- Carries every unit of a small soccer robot, indoors on carpet. 40 a year.
- Datum: centre of the underside; x right, y forward, angles from x.
- Cover: stands at height 10 on a 180 mm circle, with flats 78.5 out at 30° and 150°, 76.5 at 225° and 315°.
- Per flat, a drive: upright shaft 38.5 inside it (front ones 2 rearward along it), bearing 13 × 5 with its top at height 6.5. Its foot, 10 deep, stands at height 10 along the flat, with M3 threads 5 inside and ±11 along, and a 3 mm dowel between.
- Kicker feet at height 3: M3 at (±11.5, −10) and (±11.5, 30). Its 16 wide boot passes down through the plate from y = 38 and slides forward 20.
- Dribbler posts at height 10: M3 at (±23.3, 48.5) and (±23.3, 58.5). Its frame needs 90 wide ahead of y = 64, and swings back onto pads glued there.
- Deck posts (M4, radius 73) and 6 mm cover pins (radius 83.5) at 186°, 270°, 354°.
- Load: 200 N inward on a drive, 61.5 above its foot.

Nearly everything bolts to this plate, and the drive bearings must line up with their feet. One piece of 10 mm 6061, milled, holds those positions without joints.

The hard load is 200 N × 61.5 mm = 12.3 N m at a drive's foot. Its two screws, 5 mm from the foot's inner edge, pull 1.2 kN each. So an 11 mm rim keeps the full thickness under the 10 mm feet, as do the land under the dribbler and those under the deck posts.

Elsewhere a pocket goes down to a 3 mm floor, which saves mass and sets the kicker's feet at their height. Its corners have 4.5 mm radii for a stout cutter. Four 19 mm bosses rise from the floor to hold the shaft bearings, each on a 1.5 mm shoulder.

A 16.3 mm slot guides the boot. It starts 6.5 mm behind it, so the rounded corners stay clear. All screws enter from below and are countersunk, which leaves the underside flush.

The part in CadQuery (millimetres):

```python
"""Base plate."""

import math
import cadquery as cq

BODY_R = 90
PLATE_Z, PLATE_T = 23, 10
FRONT_ANGLE, REAR_ANGLE = 60, 135  # wheel axes, from straight ahead
FRONT_FLAT, REAR_FLAT = 78.5, 76.5
FRONT_SETBACK = 2  # the front axles lie behind the middles of their flats
FRONT_WINDOW, REAR_WINDOW = (68, 97), (80, 100)  # width, height of the top edge
STATIONS = {  # direction, flat, window, sideways shift of the axle, turn of the wheel
    "front left": (90 + FRONT_ANGLE, FRONT_FLAT, FRONT_WINDOW, FRONT_SETBACK, 12.5),
    "rear left": (90 + REAR_ANGLE, REAR_FLAT, REAR_WINDOW, 0, 16.5),
    "rear right": (90 - REAR_ANGLE, REAR_FLAT, REAR_WINDOW, 0, 7),
    "front right": (90 - FRONT_ANGLE, FRONT_FLAT, FRONT_WINDOW, -FRONT_SETBACK, 26),
}
LEAD = 0.4  # lead-in chamfer of seats and shaft ends
CLEARANCE = {2: 2.4, 3: 3.4, 4: 4.5}
SUNK_HEAD = 2.24
BEARINGS = {  # bore, outside, width, inner ring
    6900: (10, 22, 6, 13.8), 688: (8, 16, 5, 10.6), 686: (6, 13, 5, 8.2), 695: (5, 13, 4, 7.6), 684: (4, 9, 4, 5.6)}
_, FOOT_OUTSIDE, FOOT_BEARING_W, _ = BEARINGS[686]
DOWEL_PRESS = 2.97
MOUTH_W = 90
MOUTH_Y = 64
GAP_ANGLES = (-6, 186, 270)  # middles of the three short arcs
SHELL_BOSS_R = 83.5
SHELL_PIN_PRESS = 5.97
WHEEL_R = 54.5
CARRIER_FACE = 38.5
CARRIER_WALL = 10
CARRIER_SCREW_Y = 11
MITRE_BACK = 23
SHAFT_COLLAR_L = 1.5
SHAFT_STEP_L = 0.5
FOOT_TOP = -MITRE_BACK - SHAFT_COLLAR_L - SHAFT_STEP_L
FLOOR_T, RIM_W, POCKET_CORNER = 3, 11, 4.5  # pockets
FOOT_BOSS_D, FOOT_SHOULDER_D = 19, 11
FOOT_BOSS_TOP = WHEEL_R + FOOT_TOP - PLATE_Z
LAND_Y, POST_LAND_R = 39.5, 6.5  # full thickness under the dribbler and the posts
POST_R = 73
COIL_BACK = -6
BOBBIN_L = 31.5
HOLDER_T = 8
HOLDER_SCREW_X = 11.5
HOLDER_YS = (COIL_BACK - HOLDER_T, COIL_BACK + BOBBIN_L + 0.5)  # back faces; the bobbin ends on its spigot, not on its cheek
GUIDE_T = 1
REST_CORD = 3  # of the ring that catches the boot on its way back
BOOT_BACK = HOLDER_YS[1] + HOLDER_T + GUIDE_T + REST_CORD
BOOT_W = 16
BOOT_SLOT, BOOT_SLOT_BACK = BOOT_W + 0.3, BOOT_BACK - 6.5
PIVOT_Y = 67
CHEEK_X = 28
PIVOT_BUSH_T = 1
PIVOT_PLAY = 0.2
PIVOT_POST_T = 7
PIVOT_POST_SCREWS = (-18.5, -8.5)


def polar(radius, angle):
    return radius * math.cos(math.radians(angle)), radius * math.sin(math.radians(angle))


def both_sides(*points):
    return [(side * x, y) for x, y in points for side in (-1, 1)]


def station(name):
    """The foot of a drive's upright shaft in the robot's frame; x runs outward along the axle."""
    angle, flat, _, shift, _ = STATIONS[name]
    return cq.Location((0, 0, 0), (0, 0, 1), angle) * cq.Location((flat - CARRIER_FACE, shift, 0))


def at_stations(*points):
    return [(station(name) * cq.Location((x, y, 0))).toTuple()[0][:2] for name in STATIONS for x, y in points]


POSTS = [polar(POST_R, angle) for angle in GAP_ANGLES]
SHELL_PINS = [polar(SHELL_BOSS_R, angle) for angle in GAP_ANGLES]
CARRIER_DOWEL = (CARRIER_FACE - CARRIER_WALL / 2, 0)
CARRIER_SCREWS = [(CARRIER_DOWEL[0], side * CARRIER_SCREW_Y) for side in (-1, 1)]
HOLDER_SCREWS = both_sides(*[(HOLDER_SCREW_X, y + HOLDER_T / 2) for y in HOLDER_YS])
PIVOT_POST_X = CHEEK_X - PIVOT_PLAY - PIVOT_BUSH_T - PIVOT_POST_T / 2
PIVOT_FOOT_SCREWS = both_sides(*[(PIVOT_POST_X, PIVOT_Y + along) for along in PIVOT_POST_SCREWS])


def beyond(distance, angle):
    """Everything farther out than a flat."""
    return (
        cq.Workplane("XY")
        .box(BODY_R, 2 * BODY_R, PLATE_T, centered=(False, True, False))
        .translate((distance, 0, 0))
        .rotate((0, 0, 0), (0, 0, 1), angle)
    )


def body_outline(inset=0):
    """The circle with a flat at each wheel, as thick as the plate."""
    body = cq.Workplane("XY").circle(BODY_R - inset).extrude(PLATE_T)
    for angle, flat, *_ in STATIONS.values():
        body = body.cut(beyond(flat - inset, angle))
    return body


def from_below(body, points):
    below = cq.Workplane(cq.Plane(origin=(0, 0, 0), xDir=(1, 0, 0), normal=(0, 0, -1)))
    return body.copyWorkplane(below).pushPoints([(x, -y) for x, y in points])


def from_above(body, points, z):
    return body.copyWorkplane(cq.Workplane("XY", origin=(0, 0, z))).pushPoints(points)


def countersunk(body, d, points):
    return from_below(body, points).cskHole(CLEARANCE[d], SUNK_HEAD * d, 90)


def base_pocket():
    """The lightening pocket inside the rim."""
    pocket = body_outline(RIM_W).cut(beyond(LAND_Y, 90))
    for angle in GAP_ANGLES:
        pocket = pocket.cut(beyond(POST_R - POST_LAND_R, angle))
    return pocket.edges("|Z").fillet(POCKET_CORNER)


mouth = (
    cq.Workplane("XY")
    .box(MOUTH_W, BODY_R, PLATE_T, centered=(True, False, False))
    .translate((0, MOUTH_Y, 0))
)
boot_slot = (  # guides the boot
    cq.Workplane("XY")
    .box(BOOT_SLOT, BODY_R, PLATE_T, centered=(True, False, False))
    .edges("|Z")
    .fillet(POCKET_CORNER)
    .translate((0, BOOT_SLOT_BACK, 0))
)

plate = (
    body_outline()
    .cut(mouth)
    .edges("|Z")
    .edges(cq.selectors.BoxSelector((-BODY_R, MOUTH_Y - 1, 0), (BODY_R, MOUTH_Y + 1, PLATE_T)))
    .fillet(POCKET_CORNER)
    .cut(boot_slot)
    .cut(base_pocket().translate((0, 0, FLOOR_T)))
)

feet = at_stations((0, 0))
plate = plate.union(
    cq.Workplane("XY", origin=(0, 0, FLOOR_T))
    .pushPoints(feet)
    .circle(FOOT_BOSS_D / 2)
    .extrude(FOOT_BOSS_TOP - FLOOR_T)
)
# seats of the 686 bearings
plate = from_above(plate, feet, z=FOOT_BOSS_TOP).cskHole(FOOT_OUTSIDE, FOOT_OUTSIDE + 2 * LEAD, 90, depth=FOOT_BEARING_W)
plate = from_above(plate, feet, z=FOOT_BOSS_TOP).hole(FOOT_SHOULDER_D)

plate = from_above(plate, at_stations(CARRIER_DOWEL), z=PLATE_T).hole(DOWEL_PRESS)
plate = from_above(plate, SHELL_PINS, z=PLATE_T).hole(SHELL_PIN_PRESS)
plate = countersunk(plate, 3, [*at_stations(*CARRIER_SCREWS), *HOLDER_SCREWS, *PIVOT_FOOT_SCREWS])
plate = countersunk(plate, 4, POSTS)

result = plate
```
